Design the stem of an automatic pipette. It joins the cone that picks up disposable tips to the slide that moves it up and down, and it carries air between them. Liquid stays in the tip.

Heights count from the stem's lower end. The cone has a socket of 8.1 mm bore, from 0 to 12 mm, and is bonded on. The slide clamps the stem in an 8.05 mm bore from 72 to 98 mm, with an M4 set screw at 85 mm. Above the slide an air fitting with an M5 thread 4 mm long screws in; its 10 mm body must stay clear of the slide.

Pressing on a tip loads the stem with up to 90 N along its axis. Air volume should stay small, because it cushions the dose. Acid vapour may rise from open tubes. Quantity: 100 a year.

Both neighbours ask for 8 mm outside, so I saw the stem from drawn 304 stainless tube, 8 x 4 mm, which also stands the vapour. Only the top needs machining. Common drawn tube may be 0.1 mm over size, though, and the slide's bore leaves only 0.05 mm, so the tube must be ordered with an outside of 7.95 to 8.00 mm, ground if need be.

A 4 mm bore suits two needs. It is close to the 4.2 mm tapping size for M5, so the fitting's thread goes straight into the tube, 6 mm deep. It also keeps the enclosed air to about 1.3 mL.

The stem is 104 mm long. Its top stands 6 mm above the slide, so the fitting's body is clear. The tapping drill ends at about 96 mm, well above the set screw at 85 mm. The screw therefore bears on the full 2 mm wall.

Strength isn't critical: 90 N on 37.7 mm² of metal is 2.4 MPa.

The model, in CadQuery:

```python
"""Pipette tube. Its lower end lies at z = 20, because z counts from the lower end of the tip cone."""

import cadquery as cq

PITCH = {2.5: 0.45, 3: 0.5, 4: 0.7, 5: 0.8, 6: 1.0}
PIPE_D = 8
PIPE_BORE = 4
PIPE_ZS = (20, 124)


def threads(body, d, depth):
    """Tapped hole in the top: the thread at its major diameter, and the tap drill's hole beyond it."""
    body = body.faces(">Z").workplane().hole(d, depth)
    return body.faces(">Z").workplane().hole(d - PITCH[d], depth + 2 * PITCH[d])


tube = (
    cq.Workplane("XY", origin=(0, 0, PIPE_ZS[0]))
    .circle(PIPE_D / 2)
    .circle(PIPE_BORE / 2)
    .extrude(PIPE_ZS[1] - PIPE_ZS[0])
)

result = threads(tube, 5, 6)
```
